- Closes the rear of a drone's fixed tailplane and carries the hinges of two elevator halves.
- Datum: tailplane leading edge at mid-span, x aft.
- End ribs have their inner faces at y = ±347.
- The skins end at x = 139.5, where their inner faces are 8.0 mm apart, and are glued to the part.
- Fabric hinge tape is glued to the rear face over nearly the full length.
- Servo trays are glued to its front face between 172 and 203 mm from mid-span on each side.
- Each elevator's pushrod can load the hinge with 75 N fore and aft, at y = ±157.
- 150 a year.

Hinge tape and servo trays both need a flat face that takes glue, so this is a plain strip of 3 mm plywood, cut by laser to 694 mm, the distance between the end ribs. Its rear face is flush with the ends of the skins, so the tape can start right at the surface.

The strip is about 7.6 mm deep, which leaves a glue line of roughly 0.18 mm to each skin at the rear face. The skins spread apart forward and the strip's edges are cut square, so the line widens to about 0.47 mm at the front face; thickened epoxy fills that wedge.

On its own, a 3 mm strip would bend under 75 N fore and aft. It is bonded along both edges, so the skins carry that load: even if only 20 mm of each edge worked, the glue would see 75 / (2 × 3 × 20) = 0.6 MPa. Slots or lightening holes would cost bond area, so there are none.

The model, in build123d:

```python
"""Elevator spar, drawn flat: x runs along the span, y up and z aft.
The origin is at mid-thickness beside one pushrod, at x = 138, y = 157 from the tailplane's datum."""

import math
from functools import cache
from typing import NamedTuple
from build123d import *

SKIN = 1.1
GLUE = 0.18
PLY = 3
TRIM_R = 2.2
EDGE = 1.3  # half the thickness of a trailing edge
FLAP_CHORD = 34
STAB_HALF = 353
STAB_CHORD = 174
STAB_THICK = 0.11
END_RIB = 6
ELEVATOR_LINK = 157
HINGE_GAP = 0.5
BEVEL = 33
ARM = 16
HORN_T = 2
LINK_BASE = 50
HORN_FOOT, HORN_FLOOR = 12, 1.2  # the horn's foot, and what its slot leaves of the surface
SERVO_Y = 2.5
LUG = 3
TRAY_RIM = 8
POCKET = (-23.5, 12), (-3.6, 23.4)  # in the fin, so that its servo passes straight through


class Servo(NamedTuple):
    """A flat servo with two lugs: the ends of its case along x, its height along the shaft, its thickness, and N m at stall."""
    name: str
    front: float
    rear: float
    high: float
    thick: float
    torque: float

    def lugs(self):
        return [(x, SERVO_Y + self.high / 2) for x in (self.front - LUG, self.rear + LUG)]

    def rib(self):
        return Pos(0, SERVO_Y + self.high + TRAY_RIM + PLY / 2, 0) * RIB


WING_SERVO = Servo("Wing servo", -22.5, 7.5, 35, 10, 1.2)


def cos(a):
    return math.cos(math.radians(a))


def tan(a):
    return math.tan(math.radians(a))


def spot(frame, x=0, y=0, z=0):
    """A point of a frame, in the frame's parent."""
    return (frame * Pos(x, y, z)).position


RIB, ACROSS = Location(Plane.XZ), Location(Plane.YZ)  # a flat piece that stands along the chord, or across it


@cache
def foil(chord, thick, camber=0, wall=0, last=1, count=20, bed=0):
    """Points round a NACA four-digit section, from the trailing edge along the underside; wall moves them inward,
    and bed lifts a wing's flat underside further, for a thicker bond line."""
    end = min(last, 1 - wall / chord)

    def point(u):
        s = end * (1 - math.cos(u * math.pi / 2))
        half = 5 * thick * chord * (0.2969 * s**0.5 - 0.126 * s - 0.3516 * s**2 + 0.2843 * s**3 - 0.1036 * s**4) + EDGE * s
        arch = camber * chord * (1 - ((s - 0.4) / (0.4 if s < 0.4 else 0.6)) ** 2)
        return Vector(s * chord, arch + math.copysign(half, u))

    points = []
    for k in range(-count, count + 1):
        along = (point(k / count + 1e-4) - point(k / count - 1e-4)).normalized()
        inside = point(k / count) + Vector(along.Y, -along.X) * (wall + (bed * min(1, (2 * k / count) ** 2) if camber and k < 0 else 0))
        points.append((inside.X, inside.Y))
    return tuple(points)


def stab_foil(y, wall=0, **more):
    return foil(STAB_CHORD, STAB_THICK, 0, wall, **more)


ROOM = SKIN + GLUE


def heights(section, y, *xs, wall=0):
    """The lower and the upper surface, where they are closest among the places xs."""
    points = section(y, wall, count=100)

    def at(x, run):
        return next(a[1] + (b[1] - a[1]) * (x - a[0]) / (b[0] - a[0]) for a, b in zip(run, run[1:]) if b[0] >= x)

    return max(at(x, points[100::-1]) for x in xs), min(at(x, points[100:]) for x in xs)


def outline(points, r=0):
    face = Face(Wire.make_polygon(points))
    face = face if face.normal_at().Z > 0 else Face(Wire.make_polygon(points[::-1]))
    return face.fillet_2d(r, face.vertices()) if r else face


def disc(x, y, d):
    return Face(Wire.make_circle(d / 2, Plane((x, y, 0))))


def plate(face, thickness, within=None, plus=(), less=()):
    """A flat piece about its middle plane: an outline, cut to size, with its tabs and openings."""
    with BuildPart() as piece:
        with BuildSketch(Plane.XY.offset(-thickness / 2)):
            add(face)
            if within:
                add(within, mode=Mode.INTERSECT)
            for tab in plus:
                add(tab)
            for opening in less:
                add(opening, mode=Mode.SUBTRACT)
        extrude(amount=thickness)
    return piece.part


class Flap:
    """A control surface: its hinge frame stands on the hinged skin, at the linkage."""

    def __init__(self, section, chord, link_y, servo_z, horn, unit):
        self.section, self.chord, self.link_y, self.horn, self.unit = section, chord, link_y, horn, unit
        self.slope = (section(100)[0][0] - section(0)[0][0]) / 100
        self.sweep = math.degrees(math.atan(self.slope))
        self.low, self.top = heights(section, link_y, self.x(link_y))
        self.frame = Pos(self.x(link_y), link_y, self.top) * Rot(0, 0, -self.sweep)
        self.servo = self.frame * Pos(-LINK_BASE, 0, servo_z - self.top)

    def x(self, y):
        return self.section(y)[0][0] - self.chord

    def profile(self):
        """Its wedge: the nose is bevelled away from the hinge."""
        wide, deep = self.chord * cos(self.sweep), self.top - self.low
        heel = HINGE_GAP + deep * tan(BEVEL)
        under = heights(self.section, self.link_y, self.x(self.link_y) + heel)[0] - self.top
        return ((HINGE_GAP, 0), (HINGE_GAP - under * tan(BEVEL), under), (wide, -self.top - EDGE), (wide, -self.top + EDGE))

    def slot(self):
        """Where the horn's foot starts and ends, and the floor that it stands on."""
        nose, heel, _, over = self.profile()
        start, end = heel[0] + 4, heel[0] + 4 + HORN_FOOT
        return start, end, over[1] * (end + 1 - nose[0]) / (over[0] - nose[0]) - HORN_FLOOR

    def along(self, y):
        """How far along the hinge the station y lies."""
        return (y - self.link_y) / cos(self.sweep)

    def cut_out(self, start, end):
        """What the skins lose to it."""
        x0, x1 = (self.x(y) - HINGE_GAP / cos(self.sweep) for y in (start, end))
        return outline(((x0, start), (x0 + self.chord + 9, start), (x1 + self.chord + 9, end), (x1, end)), TRIM_R)

    def pocket(self):
        """The opening over its servo; its ends lean with the hinge."""
        at, ((x0, x1), (y0, y1)) = spot(self.servo), POCKET
        return outline([(at.X + x + self.slope * y, at.Y + y) for x, y in ((x0, y0), (x1, y0), (x1, y1), (x0, y1))], TRIM_R)

    def spar_frame(self):
        return self.frame * Pos(-HINGE_GAP - PLY / 2, 0, -self.top) * ACROSS


ELEVATOR = Flap(stab_foil, FLAP_CHORD, ELEVATOR_LINK, 0, -ARM, WING_SERVO)
STAB_INSIDE = STAB_HALF - END_RIB


def horn(surface):
    """Its eye, tapped M2, stands square under the hinge."""
    x0, x1, floor = surface.slot()
    skin_z = surface.profile()[1][1] - 1
    corners = ((x0, floor), (x1, floor), (x1, skin_z), (1.5, surface.horn - 3.1), (-2.5, surface.horn - 2.2), (-2.5, surface.horn + 2.2), (x0, skin_z))
    return plate(outline(corners), HORN_T, plus=[disc(0, surface.horn, 7)], less=[disc(0, surface.horn, 2)])


def unit(name, grams, finish="black plastic", material="ABS", *threads, **more):
    return {"bought": name, "grams": grams, "finish": finish, "material": material, **({"threads": list(threads)} if threads else {}), **more}


surface = ELEVATOR
start = -STAB_INSIDE
end = STAB_INSIDE

slant = (HINGE_GAP + PLY) * abs(surface.slope)
shift = surface.slope * (HINGE_GAP + PLY / 2)
ends = surface.along(start) - shift + slant / 2, surface.along(end) - shift - slant / 2
depth = [heights(surface.section, y, surface.x(y) - HINGE_GAP, surface.x(y) - HINGE_GAP - PLY, wall=ROOM) for y in (start, end)]

result = plate(outline(((ends[0], depth[0][0]), (ends[1], depth[1][0]), (ends[1], depth[1][1]), (ends[0], depth[0][1]))), PLY)
```
